The main shaft of an outdoor circuit breaker runs the length of a sealed stainless tank. This part holds the shaft's rear bearing on the tank's end wall. Distances count from that wall's inner face.

- Bearing: 6004, 20 x 42 x 12 mm, its open side 18 mm from the wall. The outer ring stays put, and the shaft slides in the inner ring.
- Shaft end: level with the bearing's back, and able to shift 2 mm towards the wall.
- Wall: 3 mm stainless 304 with a 44.2 mm hole on the shaft's axis. Its outside must end up flat.
- In line with the front bearing, 439 mm away.
- Radial load: 1.2 kN while the breaker is closed, and about 2 kN for a moment as a buffer beside this bearing stops the shaft (24 J over 11.5 mm).
- SF6 inside, weather outside; gas-tight for life, up to 0.6 bar overpressure.
- 1,200 a year.

A through bore would need a cover and a seal on the weather side. I make the housing blind instead, with a 5 mm floor, so the weld to the wall is the only joint that has to hold gas. Stainless 304 matches the wall for that weld, and a round part of this size is turned from bar.

A 44 mm spigot, 3 mm long, centres the housing in the wall's hole and ends level with the outside. The 58 mm body lies against the inner face and reaches 18 mm in.

The seat is 41.99 mm across and 12 mm deep, a tight push fit for the outer ring. At 2 kN it bears 2,000 / (42 x 12) = 4 N/mm². It is bored to size after welding, because the heat would pull a finished seat out of round and out of line.

Behind it a 36 mm recess leaves a 3 mm shoulder for the outer ring. The recess is 4 mm deep, so a shaft that shifts by 2 mm still clears the floor by 2 mm.

CAD program (OpenSCAD, mm):

```openscad
// Rear bearing housing.

$fn = 96;

TANK_Y = 223;
WALL = 3;
BEARING_D = 42;
BEARING_W = 12;
REAR_BEARING_Y = 202;
HOUSING_D = 58;
HOUSING_BORE = 36;
REAR_SPIGOT = 44;
REAR_FLOAT = 2;

stock = 0;
edge = 0.5;
eps = 0.01;

long = TANK_Y - WALL - REAR_BEARING_Y;

// The spigot and the housing, chamfered at both ends.
module body() {
    rotate_extrude()
        polygon([
            [0, -WALL],
            [REAR_SPIGOT / 2 - edge, -WALL],
            [REAR_SPIGOT / 2, -WALL + edge],
            [REAR_SPIGOT / 2, 0],
            [HOUSING_D / 2, 0],
            [HOUSING_D / 2, long - edge],
            [HOUSING_D / 2 - edge, long],
            [0, long]
        ]);
}

// A blind bore, down from the open end.
module bore(d, depth) {
    translate([0, 0, long - depth])
        cylinder(d = d, h = depth + eps);
}

difference() {
    body();
    bore(HOUSING_BORE, BEARING_W + 2 * REAR_FLOAT);
    bore(BEARING_D - 0.01 - 2 * stock, BEARING_W);  // 6004, M7
}
```
